The shaft joins a gimbal's roll rotor to its bearings, its angle sensor and the arm that carries a camera. Datum: the motor's mounting face, z = 0; z points to the arm.

- Bearings, 4 mm bore: z = -1.3 to 2.7 and 9.6 to 13.6. The front ring must be stopped toward the arm. A 0.6 mm clip for a 3.2 mm groove holds the rear ring from behind.
- Rotor can: 5 mm bore, z = 14.7 to 16.6. Above it, up to z = 17.2, is a 7.2 mm pocket with a flat 3.05 mm from the axis at -y. The can must not pull off forward.
- Arm: 7 mm bore, z = 17.2 to 22.7, to be centred.
- Sensor: 4 mm D-bore, flat 1.5 mm from the axis at -y, z = -7.6 to -5.5. A cover lies at z = -7.9.
- Landing: 1.15 N·m of bending at the front bearing. Motor torque: 0.03 N·m.
- 20,000 a year.

Bending governs: 1,150 N·mm on a 3.99 mm journal is 1,150 / 6.24 = 184 MPa, which hardened 420 stainless carries easily. I turn the shaft, mill its flats, harden it, then grind journal, can seat and head together, centreless with one formed wheel, so that they run true to each other.

The can goes on from the bearing's end and stops under a 7 mm head. A forward pull therefore meets the head, and the press fit of 5.02 in 5.00 mm is not alone. A 15° taper leads from the 4.7 mm bearing shoulder into that fit.

The head is 5 mm long. Its first 0.6 mm lies in the can's pocket, where a flat fixes the angle between rotor and sensor. The other 4.4 mm centres the arm. At the rear, a flat 2.5 mm long drives the sensor, and the clip's groove sits just behind the bearing, where the landing puts no bending.

CAD program (OpenSCAD, mm):

```openscad
// Roll shaft. One flat drives the angle sensor and the other clocks the can; the head centres and steadies the arm.

$fn = 96;
eps = 0.01;

TILT_BEARING = [4, 7, 2.5];
ROLL_BEARING = [4, 10, 4];
FIT = 0.01;  // a seat is this much smaller than a pressed ring and larger than a sliding one; a journal is this much smaller than its ring
ROLL_CAN_TOP = 17.2;
ROLL_SHOULDER_Z = 13.6;
CAN_SEAT = 5;
PRESS = 0.02;
LEAD_IN = 0.3;
SHAFT_D = TILT_BEARING[0] - FIT;
SHAFT_FLAT = 1.5;
SHOULDER_D = 4.7;
TAPER_LEN = 0.6;  // a taper of 15 degrees leads from the bearing's shoulder to the can's seat
HEAD_D = 7;
ROLL_HEAD = 5;
KEY_FLAT = 3;
KEY_LEN = 1;
KEY_DEEP = 0.6;
CENTRE_D = 1.9;
CLIP_GROOVE = 3.2;
CLIP_T = 0.6;
GROOVE_W = 0.65;
ROLL_BEARINGS_Z = [-1.3, ROLL_SHOULDER_Z - ROLL_BEARING[2]];
GROOVE_Z = ROLL_BEARINGS_Z[0] - CLIP_T;
HOUSING_T = 2.2;
BOARD_T = 1;
BOARD_Z = -HOUSING_T - BOARD_T;
FLAT_TO = BOARD_Z + 0.4;  // end of the flat that drives the angle sensor, before ROLL_SEAT is taken off
POT_SIZE = [12, 11, 2.1];
ROLL_SEAT = 2.3;  // the floor between the motor and the sensor's board is this much thicker than HOUSING_T
ROLL_SHAFT_END = BOARD_Z - POT_SIZE[2] - ROLL_SEAT;
ROLL_FLAT_TO = FLAT_TO - ROLL_SEAT;
ROLL_HEAD_Z = ROLL_CAN_TOP - KEY_DEEP;

// The outline from the bearing's shoulder to the head's end: [radius, z].
function shaft_top(shoulder_z, head_z, head_len) =
    let (seat = (CAN_SEAT + PRESS) / 2, head = (HEAD_D - FIT) / 2, top = head_z + head_len)
    [
        [SHAFT_D / 2, shoulder_z],
        [SHOULDER_D / 2, shoulder_z],
        [seat, shoulder_z + TAPER_LEN],
        [seat, head_z],
        [head, head_z],
        [head, top - LEAD_IN],
        [head - LEAD_IN, top],
        [0, top]
    ];

// Cutter for a flat on the -y side, at this distance from the axis.
module flat(distance, z0, z1) {
    translate([-HEAD_D, -HEAD_D, z0])
        cube([2 * HEAD_D, HEAD_D - distance, z1 - z0]);
}

low = ROLL_SHAFT_END;
r = SHAFT_D / 2;
groove = CLIP_GROOVE / 2;

difference() {
    rotate_extrude()
        polygon(concat(
            [
                [0, low + CENTRE_D / 2],
                [CENTRE_D / 2, low],
                [r - LEAD_IN, low],
                [r, low + LEAD_IN],
                [r, GROOVE_Z],
                [groove, GROOVE_Z],
                [groove, GROOVE_Z + GROOVE_W],
                [r, GROOVE_Z + GROOVE_W]
            ],
            shaft_top(ROLL_SHOULDER_Z, ROLL_HEAD_Z, ROLL_HEAD)
        ));
    flat(SHAFT_FLAT, low - eps, ROLL_FLAT_TO);
    flat(KEY_FLAT, ROLL_HEAD_Z - eps, ROLL_HEAD_Z + KEY_LEN);
}
```
